A warehouse robot's tower needs an outer cover for its front and both sides. Datum in mm: x back from the front face, y from the middle, z up from the floor.
- Stay within x 0 to 260 and y ±200, at least 15 above the floor.
- The roof rises at 32° from z 755 at x 0 to z 880 at x 200, then runs level.
- M4 threads lie behind it. Sides: x 248, z 103, 199, 499, 799; x 120, z 189; x 128, z 817. Front: y ±74, z 103, 189, 742.
- A laser scanner looks out between z 127 and 175, round to x 212.
- Five range sensors, 40.4 x 37.4 with M2.5 screws at ±24, sit at z 683: (0, 0), (55, ±151) facing 45° outward, (197, ±200).
- Ultrasonic sensors, 43 across with a 34 mm sounding face, have their backs at (102, ±160), z 96, and face 45° outward.
- Charging insulators, 26 across: y ±64, z 78.
- People lean on it. It comes off for battery work, so keep it light.
- 100 a year.

One person has to lift this cover off, and hands push on it. I make it from one sheet of 2 mm 5052 aluminium, about 3 kg; steel would be three times that. At 100 a year it is laser-cut, bent and powder-coated, with no tooling. The cut edges are brushed to a 0.3 mm radius before coating, because hands hold them and square ones would cut; the model draws them square.

Four 45° bends give a front, two corner facets and two sides. The facets are there because four of the sensors look out at 45°, so each looks squarely out of a flat face. The bends also stiffen the tall sheet.

The top edge follows the roof's slope. The scanner's slot is 48 mm high and runs round the front to x 212 on both sides. Below it, each facet has a notch 40 mm wide down to z 71, which opens the view of the ultrasonic sensor. The skirt ends 18 mm above the floor.

The skirt runs unbroken across the front, because once the cover is off it hangs only by two strips, each 48 mm wide, behind the slot. Parted at y 0, each half would hang by one strip. That strip yields at a twist of about 111 x 48 x 2² / 3 = 7100 N mm, which is 30 N sideways at the skirt's front end, 236 mm away. In one piece the halves brace each other and both strips share the push, so the skirt takes at least 2 x 30 = 60 N. A hand can still push harder than that, so lift the cover by the part above the slot.

Eighteen 4.5 mm holes meet the M4 threads. The insulator holes are 27 mm, so the cover slides over them.

The model, in build123d:

```python
"""Shell."""

import math
from functools import cache
from build123d import *

def sin(degrees):
    return math.sin(math.radians(degrees))


def cos(degrees):
    return math.cos(math.radians(degrees))


def tan(degrees):
    return math.tan(math.radians(degrees))


def setback(angle, t):
    """From a bend's outer corner to where the sheet is flat; every inside radius is one thickness."""
    return 2 * t * tan(angle / 2)


def at(point, normal, across=None):
    return Plane(origin=point, z_dir=normal, x_dir=across).location


SIDES = (1, -1)
UP = (0, 0, 1)
FORE = (-1, 0, 0)
AFT = (1, 0, 0)
THIN = 2
EDGE_BREAK = 0.3  # the cut edges are brushed to this radius before coating; drawn square
CLEAR = {2.5: 2.9, 3: 3.4, 4: 4.5, 5: 5.5, 6: 6.6, 8: 9}
TOWER_L, TOWER_HALF, TOWER_H = 260, 200, 880
FACET = 104
FACE_HALF = TOWER_HALF - FACET
SKIRT_Z, EAVE_Z, SLOPE = 18, 755, 32
RIDGE_X = (TOWER_H - EAVE_Z) / tan(SLOPE)
SLOT_Z0, SLOT_Z1, SLOT_X = 127, 175, 212
NOTCH_W, NOTCH_Z, NOTCH_ALONG = 40, 71, 117
WINDOW_W, WINDOW_H, WINDOW_Z, WINDOW_X, WINDOW_ALONG, WINDOW_EAR = 41, 38, 683, 197, 78, 24
EDGE_SCREW_X, EDGE_SCREW_Z = 248, (103, 199, 499, 799)
SHELF_SCREW_X, SHELF_SCREW_Z = 120, 189
ROOF_SCREW_X, ROOF_SCREW_Z, EAVE_SCREW_Z = 128, 817, 742
FACE_SCREW_Y = 74
CONTACT_Y = 64
CONTACT_Z = 78
CONTACT_BUSH_D = 26


def on(frames, *places):
    return [frame * place for frame in frames for place in places]


def facet(side, along, z):
    return at((along * cos(45), side * (FACE_HALF + along * sin(45)), z), (-1, side, 0), (1, side, 0))


WINDOWS = [at((0, 0, WINDOW_Z), FORE, (0, 1, 0)), *(facet(s, WINDOW_ALONG, WINDOW_Z) for s in SIDES), *(at((WINDOW_X, s * TOWER_HALF, WINDOW_Z), (0, s, 0), AFT) for s in SIDES)]
WINDOW_SCREWS = [Pos(s * WINDOW_EAR, 0, 0) for s in SIDES]
CONTACTS = [at((0, s * CONTACT_Y, CONTACT_Z), FORE, UP) for s in SIDES]
EDGE_SCREWS = [at((EDGE_SCREW_X, s * TOWER_HALF, z), (0, s, 0)) for s in SIDES for z in EDGE_SCREW_Z]
SHELF_SCREWS = [p for s in SIDES for p in (at((SHELF_SCREW_X, s * TOWER_HALF, SHELF_SCREW_Z), (0, s, 0)), at((0, s * FACE_SCREW_Y, SHELF_SCREW_Z), FORE))]
ROOF_SCREWS = [p for s in SIDES for p in (at((ROOF_SCREW_X, s * TOWER_HALF, ROOF_SCREW_Z), (0, s, 0)), at((0, s * FACE_SCREW_Y, EAVE_SCREW_Z), FORE))]
SKIRT_SCREWS = [at((0, s * FACE_SCREW_Y, EDGE_SCREW_Z[0]), FORE) for s in SIDES]
SHELL_SCREWS = EDGE_SCREWS + SHELF_SCREWS + ROOF_SCREWS + SKIRT_SCREWS


def bend(sheet, start, end, angle, t):
    """Bends the sheet that stands t thick on a plane along start-end, with the flange on the left of that line; a positive angle folds it up. Gives the flange's plane: x along the bend, y away from it."""
    a, b = sheet.from_local_coords(start), sheet.from_local_coords(end)
    edge, up = Plane(a, (b - a).normalized(), sheet.z_dir), sheet.z_dir
    axis = Axis(a + up * (2 * t if angle > 0 else -t), edge.x_dir * (1 if angle > 0 else -1))
    add(Solid.revolve(Face(Wire.make_polygon([a, b, b + up * t, a + up * t])), abs(angle), axis))
    origin, normal = Vertex(a).rotate(axis, abs(angle)), Vertex(a + up).rotate(axis, abs(angle))
    return Plane(Vector(origin), edge.x_dir, Vector(normal) - Vector(origin))


def holes(places, d, reach=12):
    with Locations(*places):
        Hole(d / 2, reach)


def window_cuts(places):
    with Locations(*places):
        Box(WINDOW_W, WINDOW_H, 4 * THIN, mode=Mode.SUBTRACT)
    holes(on(places, *WINDOW_SCREWS), CLEAR[2.5], 2 * THIN)


@cache
def make_shell():
    back = setback(45, THIN)
    eave, shoulder, top = EAVE_Z - SKIRT_Z, EAVE_Z + FACET * tan(SLOPE) - SKIRT_Z, TOWER_H - SKIRT_Z
    slant, side = FACET / cos(45) - 2 * back, TOWER_L - FACET - back
    with BuildPart() as shell:
        face = Plane.YZ
        with BuildSketch(face):
            with Locations((0, SKIRT_Z)):
                Rectangle(FACE_HALF - back, eave, align=(Align.MAX, Align.MIN))
        extrude(amount=THIN)
        corner = bend(face, (back - FACE_HALF, SKIRT_Z), (back - FACE_HALF, EAVE_Z), 45, THIN)
        with BuildSketch(corner):
            Polygon((0, 0), (eave, 0), (shoulder, slant), (0, slant), align=None)
            with Locations((NOTCH_Z - SKIRT_Z, NOTCH_ALONG - back)):
                Rectangle(SLOT_Z1 - NOTCH_Z, NOTCH_W, align=(Align.MIN, Align.CENTER), mode=Mode.SUBTRACT)
        extrude(amount=THIN)
        with BuildSketch(bend(corner, (0, slant), (shoulder, slant), 45, THIN)) as flank:
            Polygon((0, 0), (shoulder, 0), (top, RIDGE_X - FACET - back), (top, side), (0, side), align=None)
            fillet(flank.vertices().group_by(Axis.Y)[-1], 2 * THIN)
        extrude(amount=THIN)
        mirror(about=Plane.XZ)
        with BuildSketch(Plane.XZ):  # the scanner looks out here
            with Locations((0, (SLOT_Z0 + SLOT_Z1) / 2)):
                RectangleRounded(2 * SLOT_X, SLOT_Z1 - SLOT_Z0, 2 * THIN)
        extrude(amount=TOWER_HALF + THIN, both=True, mode=Mode.SUBTRACT)
        window_cuts(WINDOWS)
        holes(SHELL_SCREWS, CLEAR[4], 2 * THIN)
        holes(CONTACTS, CONTACT_BUSH_D + 1)
    return shell.part


result = make_shell()
```
